- One of the lifting propellers of a 141 g toy quadcopter with four rotors; this hand turns anticlockwise, seen from above.
- It must give 0.35 N in a hover on no more than 4.5 mN m, and about 0.6 N at full throttle on 6.8 mN m, at up to 6,000 rpm.
- Datum: rotor axis, at the top of the fixed shaft tube. The propeller needs 0.2 mm of end play over it.
- Steel shaft, 1.96 mm thick, ends 4.8 mm up. From 1.0 mm up it has a flat, 0.7 mm from the axis. A 1.05 mm hole crosses it square to the flat, 2.7 mm up, for a 1 mm tapping screw.
- Within 68 mm of the axis nothing else stands above the datum. Above it, a guard begins at 70 mm, and from 9 mm up at 72.6 mm.
- Users knock it against furniture and replace it themselves.
- 240,000 a year.

Hover power falls as diameter grows, so I use most of the room: two blades, 135 mm across, with tips about 5 mm inside the guard. I estimate 4.1 mN m at 4,600 rpm in a hover, to be confirmed on a thrust stand.

Seen from above, the blades are about 18 mm wide where they are broadest. Their angle falls from about 22° near the hub to 11° near the tip, since the tip moves faster. PP bends in a knock where a harder plastic would chip. Its edges are 0.7 mm thick, so that they fill in the mould, and the blade thickens toward the root, where the bending is greatest.

The hub is 13 mm tall. Its 2 mm bore has a flat to match the shaft's and ends on a shoulder at the shaft's top. Together they line up the cross hole, which a slide forms with a seat for the screw's head. A 1.2 mm hole cores the hub above the shaft, where it would otherwise be thick.

The part in CadQuery (millimetres):

```python
"""Propeller B. Heights count from the ground under the craft: the brief's datum, the top of the shaft tube, is at z = 94 (TOWER_TOP).
DECK, SKIN and TOWER are sizes of the fixed housing below the propeller, and serve only to give that height."""

import math
import cadquery as cq

SKIN = 0.7  # upper shell
HUB_SCREW_D = 1
DECK = 80
TOWER = [(8.7, DECK - SKIN), (8.5, 87), (7.9, 87.3), (7.3, 91), (5.9, 91.3), (5.2, 94)]  # radius, height
TOWER_TOP = TOWER[-1][1]
BUSH_BORE = 2
END_PLAY = 0.2
WHEEL_Z = 60.8
SHAFT_L = 38
FLAT_Z, FLAT_AT = 95, 0.7  # the flat that clocks the propeller: where it begins, and its distance from the axis
HUB_D, HUB_Z, HUB_TOP, ROOT_Z, CROSS_Z = 6, TOWER_TOP + END_PLAY, 107.2, 104.8, 96.7
BLADE = [(1.5, 2.2, -2.2, ROOT_Z, ROOT_Z), (8, 3.8, -4, 105.8, 103.2), (13, 5.2, -12.5, 106.4, 99.3), (17, 5.7, -12.8, 106.6, 99.2), (30, 6.5, -11.5, 106.8, 100.4),
         (45, 6, -10, 106.8, 102.2), (59, 5.2, -8.6, 106.6, 103.9), (62, 5, -8, 106.6, 104.1), (67.5, 4.4, 1.5, 106.5, 106)]
CROSS_SEAT = HUB_D / 2 - 0.3  # of the hub screw's head, from the axis
CAMBER, BLADE_ROOT_T, BLADE_TIP_T = 0.05, 1.5, 0.92
EDGE_LAND = 0.7  # the edges are as thick as PP needs to fill them


def cone(x, y, z, d, to, draft=0.6):
    """A boss or pin that is d across at height z, and widens by its draft toward the height to."""
    return cq.Solid.makeCone(d / 2, d / 2 + abs(to - z) * math.tan(math.radians(draft)), abs(to - z), cq.Vector(x, y, z), cq.Vector(0, 0, to - z))


def faired(rows, count):
    """count rows at even steps along a fair curve that begins and ends on the given rows and is drawn toward the others."""
    rows = [tuple(2 * a - b for a, b in zip(rows[0], rows[1])), *rows, tuple(2 * a - b for a, b in zip(rows[-1], rows[-2]))]
    weights = lambda t: ((1 - t) ** 3, 3 * t ** 3 - 6 * t * t + 4, -3 * t ** 3 + 3 * t * t + 3 * t + 1, t ** 3)
    fine = [tuple(sum(w * v for w, v in zip(weights(k / 50), column)) / 6 for column in zip(*rows[i:i + 4]))
            for i in range(len(rows) - 3) for k in range(50)] + [rows[-2]]
    run = [0]
    for a, b in zip(fine, fine[1:]):
        run.append(run[-1] + math.dist(a, b))
    spots = [(min(sum(d <= s for d in run), len(run) - 1), s) for s in (run[-1] * k / (count - 1) for k in range(count))]
    return [tuple(b + (a - b) * (run[i] - s) / (run[i] - run[i - 1]) for a, b in zip(fine[i - 1], fine[i])) for i, s in spots]


def blade_lines():
    """The blade's sections from root to tip: the radius, the mean line from the leading edge back, and the thickness."""
    for r, lead, trail, high, low in faired(BLADE, 25):
        line = [(lead + (trail - lead) * f, high + (low - high) * f + 4 * CAMBER * (lead - trail) * f * (1 - f)) for f in (0, 0.25, 0.5, 0.75, 1)]
        yield r, line, BLADE_TIP_T + (BLADE_ROOT_T - BLADE_TIP_T) * (1 - r / BLADE[-1][0]) ** 4


def cross_hole(reach=HUB_D):
    """Pilot and spot face for the hub screw, along -y."""
    pilot = cq.Workplane("XZ", origin=(0, 0, CROSS_Z)).circle(0.4 * HUB_SCREW_D).extrude((HUB_D + 1) / 2, both=True)
    spot_face = cq.Workplane("XZ", origin=(0, -CROSS_SEAT, CROSS_Z)).circle(HUB_SCREW_D + 0.1).extrude(reach)
    return pilot.union(spot_face)


sections = []
for r, line, thick in blade_lines():
    upper, lower = ([(y, z + s * (EDGE_LAND + (thick - EDGE_LAND) * f) / 2) for (y, z), f in zip(line, (0, 1, 1, 0.7, 0))] for s in (1, -1))
    section = (
        cq.Workplane("YZ", origin=(r, 0, 0))
        .spline(upper, parameters=[0, 1, 2, 3, 4])
        .lineTo(*lower[-1])
        .spline(lower[::-1], parameters=[0, 1, 2, 3, 4])
        .close()
    )
    sections.append(section.val())
blade = cq.Workplane(obj=cq.Solid.makeLoft(sections))

hub = (
    cq.Workplane("XZ")
    .polyline([(0, HUB_Z), (HUB_D / 2 - 0.1, HUB_Z), (HUB_D / 2 + 0.05, ROOT_Z), (HUB_D / 2 - 0.05, HUB_TOP), (0, HUB_TOP)])
    .close()
    .revolve(360, (0, 0, 0), (0, 1, 0))
    .faces(">Z")
    .edges()
    .fillet(0.7)
)

# the bore has the shaft's flat and ends on the shaft's top, so that the holes for the hub screw meet
flat = cq.Workplane("XY", origin=(0, -FLAT_AT - 1.03, FLAT_Z + 0.3)).box(HUB_D, 2, HUB_TOP - FLAT_Z - 0.3, centered=(True, True, False))
bore = cq.Workplane("XY", origin=(0, 0, HUB_Z)).circle(BUSH_BORE / 2).extrude(WHEEL_Z + SHAFT_L - HUB_Z).cut(flat)

propeller = (
    hub.union(blade)
    .union(blade.rotate((0, 0, 0), (0, 0, 1), 180))
    .cut(bore)
    .cut(cone(0, 0, HUB_Z + 0.3, BUSH_BORE, HUB_Z, 45))
    .cut(cone(0, 0, ROOT_Z, 1.2, CROSS_Z))
    .cut(cone(0, 0, ROOT_Z, 1.2, HUB_TOP))
    .cut(cross_hole())
)

result = propeller
```
